- Drives a robot's wheel, or its throwing wheels, from a roller chain at 3:1 from a 14-tooth sprocket, or 2:1 from a 21-tooth one.
- Chain: ANSI 25, with 6.35 mm pitch, 3.3 mm rollers and 3.18 mm between its inner plates.
- Datum: the wheel's axis. A hub pilot 33.9 mm across centres the piece; six M5 screws on a 47.6 mm circle, or every second one of them on the thrower, clamp it against a 58 mm flange or ring.
- Neighbouring chains run 11 mm apart.
- Worst pull: 1,150 N with a jammed wheel, which is 49 N m.
- Speed: 440 rpm on the wheels, up to 2,650 rpm on the thrower.
- Open to carpet dust; oiled by hand.
- 7 a year.

Both ratios lead to 42 teeth, which gives a pitch diameter of 85 mm. The chain's inner plates are 3.18 mm apart, so a 2.5 mm sheet leaves 0.68 mm of side play. A flat sprocket then needs no hub of its own and fits easily between chains 11 mm apart.

If one tooth took the whole 1,150 N, the roller would press on it with 1,150 / (3.3 x 2.5) = 139 MPa. 6061 would stand that once, but 7075-T6 is nearly twice as strong and its teeth wear more slowly.

The laser cuts teeth, bore and screw holes in one go, so they are true to each other. Tumbling takes off the burrs that would scrape the chain. The roller seats have a radius of 1.70 mm for 1.65 mm rollers.

The bore is 34.2 mm, a loose fit that still centres the teeth within 0.15 mm. Six 5.5 mm holes take the screws.

CAD program (CadQuery, mm):

```python
"""Wheel sprocket."""

import math
import cadquery as cq

M5_HOLE = 5.5
HUB_BORE_FREE = 34.2
BOLT_CIRCLE = 47.6  # the usual six-hole wheel and sprocket pattern
PITCH = 6.35
ROLLER_D = 3.3
SPROCKET_T = 2.5
WHEEL_TEETH = 42


def sin(angle):
    return math.sin(math.radians(angle))


def cos(angle):
    return math.cos(math.radians(angle))


def polar(radius, angle, about=(0, 0)):
    return about[0] + radius * cos(angle), about[1] + radius * sin(angle)


def pitch_radius(teeth):
    return PITCH / 2 / sin(180 / teeth)


SIX_HOLES = [polar(BOLT_CIRCLE / 2, 30 + 60 * k) for k in range(6)]


def sprocket_outline(teeth):
    """ANSI 25 teeth: round roller seats, straight flanks and flat tips."""
    seat, step, tip = ROLLER_D / 2 + 0.05, 360 / teeth, pitch_radius(teeth) + 1.5
    outline = cq.Workplane("XY").moveTo(*polar(tip, -0.42 * step))
    for k in range(teeth):
        a, roller = k * step, polar(pitch_radius(teeth), k * step)
        start, low, end = (polar(seat, a + 180 + turn, roller) for turn in (60, 0, -60))
        after, further = (polar(tip, a + step * share) for share in (0.42, 0.58))
        outline = outline.lineTo(*start).threePointArc(low, end).lineTo(*after)
        if k < teeth - 1:
            outline = outline.lineTo(*further)
    return outline.close()


sprocket = (
    sprocket_outline(WHEEL_TEETH)
    .pushPoints([(0, 0)])
    .circle(HUB_BORE_FREE / 2)
    .pushPoints(SIX_HOLES)
    .circle(M5_HOLE / 2)
    .extrude(SPROCKET_T)
)

result = sprocket
```
